In the base of a small robot arm, a toothed belt turns the hollow input shaft of the first joint's gear, and we need the pulley for that shaft. Measured from the shaft's collar, the seat is 45 mm in diameter and 19 mm long, with its far end free. A parallel key 3 × 3 × 12 mm, sunk 1.8 mm into the shaft, starts 1.5 mm from the free end. The belt is HTD 5M, 9 mm wide, with its middle 5 mm from the collar. It comes from a 36-tooth pulley, which guides it on the collar side only, and the ratio is 1:1. Peak torque is 3.8 N m in both directions, at up to 4400 rpm. The space is dry and closed. We build 200 arms a year.

The ratio fixes 36 teeth, so the tips lie on 56.2 mm. The question is whether a 45 mm bore leaves enough metal: 3.4 mm remains under a tooth groove, and 1.9 mm where a groove lies over the keyway. The belt pulls only 3.8 / 0.0286 = 133 N, so 6061 aluminium is strong enough and keeps the spinning mass low. It is turned, the teeth are milled, and the keyway is broached.

The teeth are 10 mm wide for the 9 mm belt and sit against the collar. One rim, 1 mm thick and 2 mm high, guides the belt on the free side, as the other pulley guards the collar side. Beyond the rim an 8 mm hub takes two M3 set screws. One presses on the key; the other, a quarter turn on, takes up the play. At 58 mm the hub stays just below the rim and gives the second screw 6.5 mm of thread.

CAD program (build123d, mm):

```python
"""J1 input pulley. z = 0 is the hub's end, at the shaft's free end; the teeth meet the shaft's collar at z = 19."""

import math
from collections import namedtuple
from build123d import *

lead_in = 0.5
Thread = namedtuple("Thread", "pitch drill clear sink")
METRIC = {3: Thread(0.5, 2.5, 3.4, 6), 4: Thread(0.7, 3.3, 4.5, 8), 5: Thread(0.8, 4.2, 5.5, 9.5), 6: Thread(1, 5, 6.6, 11),
          8: Thread(1.25, 6.8, 9, 14), 10: Thread(1.5, 8.5, 12, 21), 12: Thread(1.75, 10.2, 13.5, 20), 14: Thread(2, 12, 15.5, 24)}
Tooth = namedtuple("Tooth", "pitch line groove depth width back")
HTD_5M, HTD_3M = Tooth(5, 0.57, 3.2, 2.2, 9, 1.7), Tooth(3, 0.38, 1.9, 1.25, 6, 1.2)
Belt = namedtuple("Belt", "tooth teeth length")
BELTS = {"J1": Belt(HTD_5M, 36, 450), "J2": Belt(HTD_5M, 24, 400), "J3": Belt(HTD_5M, 24, 470),
         "J4": Belt(HTD_3M, 36, 225), "J5": Belt(HTD_3M, 36, 300)}
Key = namedtuple("Key", "side long sunk")
KEY_3 = Key(3, 12, 1.8)
key_roof = 0.3
Hub = namedtuple("Hub", "d length bore thread key")
pulley_sink = 3.5
HUB_J1 = Hub(58, 8, 45, 3, KEY_3)
pulley_rim = 1
pulley_lip = 2
pulley_spigot = 8
pulley_bolts = (16, 3, 3)
X, Y, Z = Vector(1, 0, 0), Vector(0, 1, 0), Vector(0, 0, 1)
Land = namedtuple("Land", "name way face high fit", defaults=[False])  # fit: its walls get a finish pass
Holes = namedtuple("Holes", "name way mouths d depth kind fine", defaults=[None])  # fine: a thread's pitch, if it isn't the coarse one


def polar(r, angle, centre=(0, 0)):
    return centre[0] + r * math.cos(math.radians(angle)), centre[1] + r * math.sin(math.radians(angle))


def bolt_circle(bolts, centre=(0, 0), start=None):
    """The spots of a (circle, count, thread) pattern, which straddles the axes unless it is given a start angle."""
    circle, count, _ = bolts
    return [polar(circle / 2, (180 / count if start is None else start) + 360 * k / count, centre) for k in range(count)]


def on_z(z, spots):
    return [Vector(x, y, z) for x, y in spots]


def at_z(z):
    return Plane.XY.offset(z)


def outline(circles, inset=0):
    """The face inside a band that runs anticlockwise round circles (x, y, r); a negative r bends it inward."""
    rounds = [(Vector(x, y), r - inset) for x, y, r in circles]
    if len(rounds) == 1:
        return Face(Wire.make_circle(rounds[0][1], Plane(rounds[0][0])))
    leave = [math.atan2((b - a).Y, (b - a).X) - math.acos((ra - rb) / (b - a).length) for (a, ra), (b, rb) in zip(rounds, rounds[1:] + rounds[:1])]
    arcs = []
    for (centre, r), start, end in zip(rounds, leave[-1:] + leave[:-1], leave):
        turn = (end - start) % math.tau if r > 0 else -((start - end) % math.tau)
        arcs.append([centre + Vector(math.cos(start + turn * t), math.sin(start + turn * t)) * r for t in (0, 0.5, 1)])
    return Face(Wire([edge for arc, after in zip(arcs, arcs[1:] + arcs[:1]) for edge in (Edge.make_three_point_arc(*arc), Edge.make_line(arc[2], after[0]))]))


def chamfered(profile):
    """The corners (r, z) of a half section; a third number chamfers that corner."""
    points = []
    for before, corner, after in zip(profile[-1:] + profile[:-1], profile, profile[1:] + profile[:1]):
        here = Vector(corner[:2])
        points += [here + (Vector(other[:2]) - here).normalized() * corner[2] for other in (before, after)] if len(corner) > 2 else [here]
    return [(p.X, p.Y) for p in points]


def half_section(profile):
    return Plane.XZ * Face(Wire.make_polygon(chamfered(profile)))


def thread_of(holes):
    return METRIC[holes.d]._replace(pitch=holes.fine, drill=holes.d - holes.fine) if holes.fine else METRIC[holes.d]


def tap_drill_depth(holes):
    return holes.depth + (3 * thread_of(holes).pitch if holes.kind == "tap" else 0)


def hole_profile(holes):
    r, deep = holes.d / 2, holes.depth
    if holes.kind == "tap":
        core, floor = thread_of(holes).drill / 2, tap_drill_depth(holes)
        return [(0, 0), (0, -floor - core * math.tan(math.radians(20))), (core, -floor), (core, -deep), (r, -deep), (r, 0)]
    if holes.kind == "ream blind":
        return [(0, 0), (0, -deep - 0.6 - r * math.tan(math.radians(20))), (r, -deep - 0.6), (r, 0)]
    if holes.kind == "seat":
        return [(0, 0), (0, -deep), (r, -deep), (r, -lead_in), (r + lead_in, 0)]
    return [(0, 0), (0, -deep), (r, -deep), (r, 0)]


def machine(features):
    """Cuts lands and holes out of the part that is being built."""
    for feature in features:
        if isinstance(feature, Land):
            extrude(feature.face, feature.high, dir=feature.way, mode=Mode.SUBTRACT)
        else:
            cutter = Solid.revolve(half_section(hole_profile(feature)), 360, Axis.Z)
            add([Plane(mouth, z_dir=feature.way).location * cutter for mouth in feature.mouths], mode=Mode.SUBTRACT)


def sunk_screws(z, spots, thread, through, sink):
    return [Holes("screw holes", Z, on_z(z, spots), METRIC[thread].clear, through, "drill"), Holes("counterbores", Z, on_z(z, spots), METRIC[thread].sink, sink, "flat")]


def tip_radius(belt):
    return round(belt.teeth * belt.tooth.pitch / math.tau - belt.tooth.line, 2)


def pulley_profile(belt, hub=None):
    """With a hub: hub, rim, teeth. Without: teeth, rim. The two pulleys of a belt have their rims on opposite sides."""
    tip, wide = tip_radius(belt), belt.tooth.width + 1
    rim = tip + pulley_lip
    if hub:
        start = hub.length + pulley_rim
        return [(hub.bore / 2, 0, lead_in), (hub.d / 2, 0, 0.3), (hub.d / 2, hub.length), (rim, hub.length), (rim, start), (tip, start),
                (tip, start + wide, 0.3), (hub.bore / 2, start + wide, 0.3)]
    return [(pulley_spigot / 2, 0, lead_in), (tip, 0, 0.3), (tip, wide), (rim, wide), (rim, wide + pulley_rim, 0.3), (pulley_spigot / 2, wide + pulley_rim, 0.3)]


def pulley_groove(belt, hub=None):
    tooth, tip = belt.tooth, tip_radius(belt)
    r, corner = tooth.groove / 2, tooth.pitch / 10  # the teeth's corners are rounded, to spare the belt
    centre = tip - corner + 0.05
    angle = math.degrees(math.asin((r + corner) / centre))
    flank = [(*polar(centre, -angle), -corner), (*polar(tip + r + 0.15, -angle), r)]
    slot = outline([(tip - tooth.depth + r, 0, r), *flank, *((x, -y, radius) for x, y, radius in reversed(flank))])
    return Land("teeth", Z if hub else -Z, at_z(hub.length + pulley_rim if hub else tooth.width + 1) * slot, tooth.width + 1)


def key_top(hub):
    return hub.bore / 2 - hub.key.sunk + hub.key.side


def pulley_long(belt, hub):
    return hub.length + pulley_rim + belt.tooth.width + 1


def pulley_cuts(belt, hub=None):
    if hub:
        return [Holes("set screw", way, [way * (hub.d / 2) + Z * (hub.length / 2)], hub.thread, (hub.d - hub.bore) / 2 + 1, "tap through") for way in (X, Y)]
    high = belt.tooth.width + 1 + pulley_rim
    return sunk_screws(high, bolt_circle(pulley_bolts), pulley_bolts[2], high, pulley_sink)


belt = BELTS["J1"]
hub = HUB_J1

groove = pulley_groove(belt, hub)
with BuildPart() as piece:
    revolve(half_section(pulley_profile(belt, hub)), Axis.Z)
    with PolarLocations(0, belt.teeth):
        add(Solid.extrude(groove.face, groove.way * groove.high), mode=Mode.SUBTRACT)
    machine(pulley_cuts(belt, hub))
    if hub:
        Box(key_top(hub) + key_roof, hub.key.side, pulley_long(belt, hub), align=(Align.MIN, Align.CENTER, Align.MIN), mode=Mode.SUBTRACT)

result = piece.part
```
